The front of a floor robot rests on a small swivelling caster, which must also lift the nose over door sills up to 18 mm high at 0.3 m/s. This part is its body. Heights are from the floor and distances from the swivel axis. It turns in a chassis well 45 mm across with its roof at z 33; a boss in the well ends at z 31.1 and guides a 4 mm steel stem. The roller is 21 mm across and 19 long, on a steel pin 3 mm thick and 26 long, with its axis at z 10.5 and 5.5 mm behind the swivel axis. The caster carries up to 10 N among dust, hair and water, and the roller must come out for cleaning. Yearly need: 60,000.

An 18 mm edge would stop a straight-sided cup dead. The outside is therefore a dome of 20 mm radius on a cup 42 mm across, which meets the edge on its curve and slides up it. Acetal slides well and springs well, and the cup is moulded in one piece with a 1.6 mm shell.

The core forms a fork with 0.7 mm of play at each end of the roller. Each end of the pin snaps up between two jaws, 1.1 mm thick beside it, through a 2.8 mm throat. The jaws stand free by 1 mm so that they can open. They must do so in the mould too: the steel that forms these gaps draws first, and only then does the core of the pin's seat pull out through the throat. The floor's load pushes the pin up into solid plastic, not against the jaws. A raised frame round each pair stops the pin from sliding out endways.

The throat is sized for a roller that comes out often. The plastic above the pin is solid, so each jaw bends only below the pin's top. With a straight throat of 2.4 mm it would bend over about 2.4 mm, and opening by 0.3 mm would strain it by some 1.5 x 1.1 x 0.3 / 2.4² = 9%; acetal stands about 3% in a snap that is opened often. A straight throat of 2.8 mm opens each jaw by only 0.1 mm, but begins 2.1 mm below the pin's top, and would still strain it by nearly 4%. The throat therefore narrows gently from the pin's seat and reaches 2.8 mm only at z 9.2, which is 2.8 mm below the pin's top: 1.5 x 1.1 x 0.1 / 2.8² = 2.1%. It still holds the pin, from which only the roller's 5 g or so hang when the robot is lifted.

The stem is pressed into a 3.94 mm bore, and its boss ends at z 31, just below the chassis boss.

The model, in OpenSCAD:

```openscad
// Caster cup.

$fn = 96;

DRAFT = 0.6;
CASTER_D = 42;
CASTER_ROOF = 33;
TRAIL = 5.5;
CASTER_ROLLER_D = 21;
CASTER_ROLLER_W = 19;
CASTER_PIN = 3;
// the dome slides up a sill's edge; two free jaws hold each end of the pin
DOME_R = 20;
JAW_T = 1.1;
JAW_W = 2;
JAW_GAP = 1;
STEM_D = 4;
STEM_Z = 22.5;
JAW_TIP = 8;
JAW_ROOT = 14;

z = CASTER_ROLLER_D / 2;
cheek = CASTER_ROLLER_W / 2 + 0.7;
eps = 0.01;

// A block with corner radius r, true at z0 and narrowing toward z1.
module block(size, z0, z1, r = 0) {
    h = abs(z1 - z0);
    d = h * tan(DRAFT);
    translate([0, 0, z0])
        mirror([0, 0, z1 < z0 ? 1 : 0])
            if (r > 0)
                hull()
                    for (x = [-1, 1], y = [-1, 1])
                        translate([x * (size[0] / 2 - r), y * (size[1] / 2 - r), 0])
                            cylinder(h = h, r1 = r, r2 = r - d);
            else
                linear_extrude(height = h, scale = [1 - 2 * d / size[0], 1 - 2 * d / size[1]])
                    square(size, center = true);
}

// A side profile, drawn as (y, z), run from x0 to x1.
module across(x0, x1) {
    translate([x0, 0, 0])
        rotate([90, 0, 90])
            linear_extrude(height = x1 - x0)
                children();
}

// The dome inset by t; its wall can run on past the rim by over.
module caster_bowl(t, over = 0) {
    r = CASTER_D / 2 - t;
    low = 7.5 + t;
    rim = 29;
    round_r = DOME_R - t;
    lean = atan(0.25 / (rim - low));
    cx = r - 0.25 - round_r * tan((90 - lean) / 2);
    steps = 40;
    rotate_extrude($fn = 180)
        polygon(concat(
            [[0, low]],
            [for (i = [0 : steps])
                let (a = -90 + (90 - lean) * i / steps)
                [cx + round_r * cos(a), low + round_r + round_r * sin(a)]],
            [[r + over * tan(lean), rim + over], [0, rim + over]]
        ));
}

module jaw_room(t, z0, z1) {
    translate([0, -TRAIL, 0])
        block([26.6 + 2 * t, CASTER_PIN + 2 * (JAW_T + JAW_GAP + t)], z0, z1, t);
}

module caster_fork(t) {
    translate([0, -TRAIL, 0])
        block([CASTER_ROLLER_W + 1.4 + 2 * t, CASTER_ROLLER_D + 1.8 + 2 * t], 6, STEM_Z + t, 3 + t);
    jaw_room(t, 6, JAW_ROOT + t);
}

difference() {
    union() {
        difference() {
            union() {
                difference() {
                    caster_bowl(0);
                    caster_bowl(1.6, 1);
                }
                intersection() {
                    caster_fork(1.6);
                    caster_bowl(0.8);
                }
                // a raised frame round each pair of jaws
                difference() {
                    jaw_room(1.6, STEM_Z, JAW_TIP);
                    caster_bowl(0.8);
                }
            }
            caster_fork(0);
        }

        // jaws
        for (k = [1, -1])
            translate([k * (cheek + JAW_W / 2), -TRAIL, 0])
                block([JAW_W, CASTER_PIN + 2 * JAW_T], JAW_ROOT + eps, JAW_TIP);

        // stem boss
        boss_h = CASTER_ROOF - 2 - (STEM_Z + 1);
        translate([0, 0, STEM_Z + 1])
            cylinder(h = boss_h, r1 = 4, r2 = 4 - boss_h * tan(DRAFT));
    }

    // The throat is narrowest well below the pin's axis, where the jaws open with the least strain
    across(-13.2, 13.2) {
        translate([-TRAIL, z])
            circle(d = CASTER_PIN + 0.02);
        polygon([
            [-TRAIL - 1.5, z], [-TRAIL - 1.4, z - 1.3], [-TRAIL - 2, 6],
            [-TRAIL + 2, 6], [-TRAIL + 1.4, z - 1.3], [-TRAIL + 1.5, z]
        ]);
    }

    // stem hole
    translate([0, 0, STEM_Z - eps])
        cylinder(h = CASTER_ROOF - STEM_Z + eps, d = STEM_D - 0.06);
}
```
